Under the hub of a small drone hangs a tray with about 1.1 kg of instruments, on four of these and four other columns. Each one joins the hub plate's underside to the tray's upper face, 75.5 mm below, at (±90, ±50) mm from the hub's centre, with an M3 screw through each plate; a hard landing makes the tray pull down with about 150 N in all. They are tightened by hand with the screws driven from outside the plates, in dry outdoor use, and the need is 80 a year.

Even if two posts took the whole 150 N, each would carry 75 N. Round an M3 thread, a 6 mm bar has 21 mm² of metal, so that is under 4 MPa. The thread sets the diameter, not the load: 6 mm leaves a 1.5 mm wall.

It is turned from 6061 bar, 75.5 mm long, and anodised. The length is the size that matters, since eight columns share one tray and a short one would bend it. Each end is drilled 13 mm deep and tapped for 9 mm, more than a short screw needs, so no screw bottoms before it clamps. The ends have a 0.4 mm chamfer.

A round post would spin as its second screw is tightened. Two flats, 5 mm across and 6 mm long, take a spanner; they start 12 mm below the upper end.

CAD program (CadQuery, mm):

```python
"""Tray post."""

import cadquery as cq

PLATE = 1.5
M3 = 3
M3_CORE = 2.5
M4 = 4
M4_CORE = 3.3
HUB_GAP = 26
SLEEVE_D, SPACER_D, POST_D, SPACER_CHAMFER = 10, 8, 6, 0.4
TAPS = {M3: (M3_CORE, 0.5, 9), M4: (M4_CORE, 0.7, 11)}  # a spacer's ends: core, pitch, tapped length
SPACER_DRILL = HUB_GAP / 2  # how deep each end is drilled
FLATS, FLATS_L, FLATS_DOWN = {SLEEVE_D: 8, SPACER_D: 7, POST_D: 5}, 6, 12  # spanner size by diameter, their length, and how far from the top at most
TALL_SPACER = 48
SHORT_SPACER = HUB_GAP
TRAY_POST = TALL_SPACER + PLATE + SHORT_SPACER


def flats_top(length):
    return max(length - FLATS_DOWN, (length + FLATS_L) / 2)


d = POST_D
length = TRAY_POST
thread = M3

core, _, tapped_l = TAPS[thread]
part = (
    cq.Workplane("XY")
    .circle(d / 2)
    .extrude(length)
    .edges("%CIRCLE")
    .chamfer(SPACER_CHAMFER)
    .faces(">Z")
    .workplane()
    .cboreHole(core, thread, tapped_l, SPACER_DRILL)
    .faces("<Z")
    .workplane()
    .cboreHole(core, thread, tapped_l, SPACER_DRILL)
)
flats = (
    cq.Workplane("XY", origin=(0, 0, flats_top(length)))
    .pushPoints([(0, side * (FLATS[d] + d) / 2) for side in (-1, 1)])
    .rect(d, d)
    .extrude(-FLATS_L)
)

result = part.cut(flats)
```
